Sauce and wash water drip through a slot in a machine's deck, up to 21 mm wide and 97 mm long. Design the gutter that catches them 60 to 95 mm below and leads them to a hose. A flat upright bracket stands along the slot, 7 mm from its near edge; two open slots in it take M4 studs 30 mm apart and hold the gutter sloping 5° along its length. Measured level, the upper stud sits 34.5 mm from the deck slot's end on the gutter's high side, where the slot is widest. A motor stands 5.8 mm beyond that end. A sensor stands 35.5 mm from the bracket's face, so the gutter must fit between.

The hose nipple has a 13 mm bore and a 26 mm collar. Two flat end plates are supplied separately. Staff take the gutter out to clean it. 500 a year.

Between bracket and sensor there is 35.5 mm, so I make the gutter 34 mm wide. It reaches 7 mm past the slot on one side and 6 mm on the other. Lengthwise, 120 mm is too short: tilted by 5°, the mouth of such a gutter ends about 0.5 mm before the slot's end on the high side, so drops from that edge land on the end plate's rim and can run down outside. So I make the gutter 122 mm long; its mouth reaches 1.4 mm past the slot, and 1 mm stays free to the motor.

It is a plain channel with walls 24 mm high, laser-cut from 1.2 mm 304 and folded twice. The ends stay open for the plates that are welded in. A smooth trough without inner corners across the flow rinses clean.

The 13 mm outlet is in the floor, 15 mm from the low end. That is as near as the nipple's 26 mm collar allows, with 2 mm left to the edge, so only a small puddle stays behind it.

The wall on the bracket's side has two 4 mm holes for press-in studs, 30 mm apart and 14 mm above the gutter's underside. With their nuts loosened, the gutter drops out of the bracket.

CAD program (OpenSCAD, mm):

```openscad
// Drip pan. A gutter that hangs at a slope under the deck's slot and drains into a hose. With its two nuts slackened it drops out of its bracket.
// Drawn level: its low end is at y = 0, the bracket's side at x = 0 and the underside at z = 0.

$fn = 96;

SKIN = 1.2;
STUB_BORE = 13;
DRIP_PAN = [34, 122, 24];
DRIP_OUTLET = 15;
PAN_STUDS = [for (y = [55, 85]) [y, 14]];

w = DRIP_PAN[0];
length = DRIP_PAN[1];
h = DRIP_PAN[2];
bend = 2 * SKIN; // outer radius of the folds
eps = 0.01;

// A U's outline, inset from the pan's outer faces, with its two lower corners round.
module outline(inset, top) {
    hull() {
        for (x = [bend, w - bend])
            translate([x, bend]) circle(r = bend - inset);
        translate([inset, bend]) square([w - 2 * inset, top - bend]);
    }
}

// Sheet metal: a base with a flange along each side, open at both ends.
module folded() {
    translate([0, length, 0])
        rotate([90, 0, 0])
            linear_extrude(height = length)
                difference() {
                    outline(0, h);
                    outline(SKIN, h + eps);
                }
}

module drill(d, depth) {
    translate([0, 0, -eps]) cylinder(d = d, h = depth + 2 * eps);
}

difference() {
    folded();
    translate([w / 2, DRIP_OUTLET, 0]) drill(STUB_BORE, SKIN);
    for (p = PAN_STUDS)
        translate([0, p[0], p[1]]) rotate([0, 90, 0]) drill(4, SKIN);
}
```
